Each leg of a drone's landing gear, a 20 mm tube with a 1.5 mm wall, passes through the battery bay's floor leaning 16 degrees outward, and this part ties the two together. From the point where the leg's axis meets the floor's top face, the 2 mm floor has two 4.5 mm holes, 16.5 mm to either side along the craft and 3.9 mm towards its middle. The tube has a 4.5 mm cross hole 15 mm up its axis, in the plane of the lean. In a hard landing the leg pushes sideways here with about 1 kN, and along its axis with up to 1.2 kN. The gear gets wet and muddy. We need 800 a year.

The same section runs the whole length, so I extrude it in 6061-T6 and saw it off; 800 a year repay the die. The seat comes undersize from the die and is bored to 20.2 mm for the tube.

Both ends are sawn 16 degrees off square. The collar then sits flat on the floor, 27 mm high, and its upper face is level for the screw heads.

The section is 24 mm thick at the bore and 46 mm wide, with wings that taper outward. Two upright 4.5 mm holes run through the wings. They cross the leaning section at an angle and wander 3.9 mm each way from its middle, which is why the wings stay this thick.

An M4 bolt through collar and tube stops the leg sliding. If it took all 1.2 kN, the tube's two walls would see 1,200 / (2 × 1.5 × 4) = 100 MPa in bearing.

The model, in OpenSCAD:

```openscad
// Leg collar.

$fn = 96;

CLEAR_4 = 4.5;
TUBE_PLAY = 0.2;  // play of a drawn tube in its seat
GEAR_D = 20;
LEG_SPLAY = 16;
TEE_SEAT = 12;
SOCKET_HALF = [23, TEE_SEAT];
SOCKET_SCREW_X = 16.5;
LEG_COLLAR_H = 27;
LEG_COLLAR_BOLT = 15;

length = LEG_COLLAR_H / cos(LEG_SPLAY);

module socket_section() {
    x = SOCKET_HALF[0];
    y = SOCKET_HALF[1];
    slope = atan((y - 6) / (x - 8));  // of the flanks between (8, y) and (x, 6)
    difference() {
        hull()
            for (sx = [-1, 1], sy = [-1, 1]) {
                translate([sx * (8 - 6 * tan(slope / 2)), sy * (y - 6)])
                    circle(r = 6);
                translate([sx * (x - 5), sy * (6 - 5 * tan((90 - slope) / 2))])
                    circle(r = 5);
            }
        circle(d = GEAR_D + TUBE_PLAY);
    }
}

// Shears a part along z, so that its level faces cross the leg's axis at the splay.
module splayed() {
    multmatrix([
        [1, 0, 0, 0],
        [0, 1, 0, 0],
        [0, tan(LEG_SPLAY), 1, 0],
        [0, 0, 0, 1]
    ])
        children();
}

difference() {
    splayed()
        linear_extrude(height = length)
            socket_section();

    translate([0, 0, LEG_COLLAR_BOLT])
        rotate([90, 0, 0])
            cylinder(d = CLEAR_4, h = 2 * GEAR_D, center = true);

    for (x = [-SOCKET_SCREW_X, SOCKET_SCREW_X])
        translate([x, 0, length / 2])
            rotate([LEG_SPLAY, 0, 0])
                cylinder(d = CLEAR_4, h = 2 * length, center = true);
}
```
